In a hand tool for steel strap, this piece holds the lower strap layer still while a toothed wheel above it drags the upper layer along, with up to 8,000 N of pull along the strap and 13.7 kN of pressure from the wheel. It sits in a round pocket in the steel foot, 17.5 mm across and 6.5 mm deep below the strap bed, centred 15 mm from the foot's end and with a 4 mm knock-out hole in its floor. A 2.5 mm pin hole runs from the foot's end into the pocket, 3.5 mm below the bed and 2 mm off the pocket's centre, on the side where the strap goes in. With no strap in the tool, the wheel's teeth come down to 0.5 mm above the bed and must not touch it. Strap slides in from the side along the bed, the tool works in dust and damp, and 2,000 pieces a year are needed, each to be changed on site with ordinary hand tools.

Holding 8,000 N under 13.7 kN takes a grip of 8,000 / 13,700 = 0.58, so the teeth must bite into the strap. I turn the piece from tool steel O1, cut the teeth and harden it to 60 HRC.

The 17.3 mm disc drops into the pocket with 0.1 mm all round, and its side bears 8,000 / (17.3 x 6) = 77 MPa. The teeth stand 0.3 mm above the bed, which leaves 0.2 mm to the wheel. V grooves at 1.5 mm pitch run both ways and leave points. Those across the strap are steeper, 90 degrees against 120, because their flanks face the pull. The rim slopes down to 0.5 mm below the bed, so the strap's edge rides up onto the teeth.

A 2.7 mm hole runs right through. A 2.5 x 12 mm spring pin, driven in from the foot's end, holds the gripper. Driven further, it disappears into the hole, and the gripper can be knocked out once the arm that carries the wheel is off its pivot. Lifted, the wheel clears the bed by only 4.3 mm, and the gripper must rise 6.5 mm to leave its pocket.

The model, in CadQuery:

```python
"""Gripper. The origin is the centre of its underside, on the pocket's floor 6.5 mm below the strap bed; x runs along the strap, z up.

GRIPPER_D is the pocket's diameter. GRIPPER_Z and the second figure of WIRE are heights above the foot's underside;
MID and the first figure of WIRE are measured from the foot's edge where the strap goes in.
"""

from math import radians, tan
import cadquery as cq

MID = 21
GRIPPER_D = 17.5
GRIPPER_Z = (7.5, 14.3)
WIRE = (19, 10.5)
WIRE_D = 2.5
GRIP_PITCH, GRIP_RIM, GRIP_VEES = 1.5, (1.4, 0.8), ((90, 0.72), (120, 0.41))  # angle and depth across the strap, and along it


def gripper_profile():
    r, high = GRIPPER_D / 2 - 0.1, GRIPPER_Z[1] - GRIPPER_Z[0]
    return [(0, 0), (r, 0), (r, high - GRIP_RIM[1]), (r - GRIP_RIM[0], high), (0, high)]


high, count = GRIPPER_Z[1] - GRIPPER_Z[0], round(GRIPPER_D / GRIP_PITCH)

# its rim lies under the bed, so the strap slides up onto the teeth
gripper = cq.Workplane("XZ").polyline(gripper_profile()).close().revolve(360, (0, 0, 0), (0, 1, 0))

for plane, (angle, depth) in zip(("XZ", "YZ"), GRIP_VEES):
    half = depth * tan(radians(angle / 2))
    vees = cq.Workplane(plane)
    for i in range(count):
        x = (i - (count - 1) / 2) * GRIP_PITCH
        vees = vees.polyline([(x, high - depth), (x + half, high), (x, high + depth), (x - half, high)]).close()
    gripper = gripper.cut(vees.extrude(GRIPPER_D, both=True))

wire_hole = (
    cq.Workplane("YZ")
    .center(WIRE[0] - MID, WIRE[1] - GRIPPER_Z[0])
    .circle((WIRE_D + 0.2) / 2)
    .extrude(GRIPPER_D, both=True)
)
gripper = gripper.cut(wire_hole)

result = gripper
```
